To set a robot's turn counter, a fitter lines up a rib on the turning body with a mark on the fixed base. You are designing the fixed mark.

Measure from the turning axis, x to the rear and y to the left, with heights from the base's flat top. The top has two M4 threads at x 266, y 48 and 68. At zero, the rib stands at y 58. It is about 7 mm wide and its face is at x 234; it runs from below the flat top to 36 mm above it. Up to that height, the turning body sweeps a radius of 242 mm and must not touch the mark.

One motor turn moves the rib by 10 mm, so the mark must be readable to well within half of that. There is no load except a careless boot or cloth. The place is dusty and gets spatter. 1,500 a year.

Only a clear edge close to the rib is needed, so this is a small angle of 2 mm S235, laser-cut, bent once and powder-coated.

The foot takes two M4 screws through 4.5 mm holes. The upright leg stands about 30 mm high, so the rib still shows above it. Its outer face is at x 248, which puts its nearest corner about 251 mm from the axis, some 9 mm clear of the sweep.

A notch 4 mm wide and 6 mm deep in the top edge is the mark. Its middle lies midway between the screws, in line with the rib at zero. Seen from straight behind, a rib centred on a 4 mm notch can be judged far closer than the 5 mm that would mistake one motor turn for the next. The fitter must look squarely, though: the rib stands 14 mm beyond the notch, so an eye 20 degrees to one side misreads it by 5 mm.

The plate is 34 mm wide, with its outer corners rounded to 3 mm. The bend radius equals the sheet's thickness.

CAD program (FreeCAD, mm):

```python
"""Sync plate.

The origin is midway between the screw holes, on the underside of the foot. x runs forward, toward the turning axis
(against the brief's x), y to the left and z up.
"""

import FreeCAD as App
import Part
from FreeCAD import Vector
from math import cos, pi, radians, sin

CLEAR = {3: 3.4, 4: 4.5, 5: 5.5, 6: 6.6, 8: 9, 10: 11, 16: 18.5}

SYNC_Y = 58
SYNC_SCREWS = [(-266, SYNC_Y - 10), (-266, SYNC_Y + 10)]
SYNC_NOTCH = 4

# The flat blank, before bending
thickness = 2
x_back, x_notch, x_end = -8, 38, 44
half_width = 17
corner = 3

# The bend: x where it starts, angle, inner radius
start, angle, radius = 14, 90, 2
k = 0.38
allowance = radians(angle) * (radius + k * thickness)

# Heights on the upright leg
z_bend = thickness + radius
z_notch = z_bend + x_notch - start - allowance
z_top = z_bend + x_end - start - allowance
x_inner = start + radius
x_outer = x_inner + thickness


def at(x, z):
    """A point of the side profile."""
    return Vector(x, -half_width, z)


def on_bend(r):
    """The middle of the bend's arc of radius r."""
    return at(start + r * sin(pi / 4), z_bend - r * cos(pi / 4))


profile = Part.Wire([
    Part.LineSegment(at(x_back, 0), at(start, 0)).toShape(),
    Part.Arc(at(start, 0), on_bend(radius + thickness), at(x_outer, z_bend)).toShape(),
    Part.LineSegment(at(x_outer, z_bend), at(x_outer, z_top)).toShape(),
    Part.LineSegment(at(x_outer, z_top), at(x_inner, z_top)).toShape(),
    Part.LineSegment(at(x_inner, z_top), at(x_inner, z_bend)).toShape(),
    Part.Arc(at(x_inner, z_bend), on_bend(radius), at(start, thickness)).toShape(),
    Part.LineSegment(at(start, thickness), at(x_back, thickness)).toShape(),
    Part.LineSegment(at(x_back, thickness), at(x_back, 0)).toShape(),
])
piece = Part.Face(profile).extrude(Vector(0, 2 * half_width, 0))

# Round the corners at both ends of the sheet
corners = [
    e for e in piece.Edges
    if abs(abs(e.CenterOfMass.y) - half_width) < 1e-4
    and (abs(e.CenterOfMass.x - x_back) < 1e-4 or abs(e.CenterOfMass.z - z_top) < 1e-4)
]
piece = piece.makeFillet(corner, corners)

# Screw holes in the foot and the notch in the top of the leg
cuts = [Part.makeCylinder(CLEAR[4] / 2, thickness + 2, Vector(0, y - SYNC_Y, -1)) for _, y in SYNC_SCREWS]
cuts.append(Part.makeBox(thickness + 2, SYNC_NOTCH, z_top - z_notch + 1, Vector(x_inner - 1, -SYNC_NOTCH / 2, z_notch)))

result = piece.cut(cuts)
Part.show(result)
```
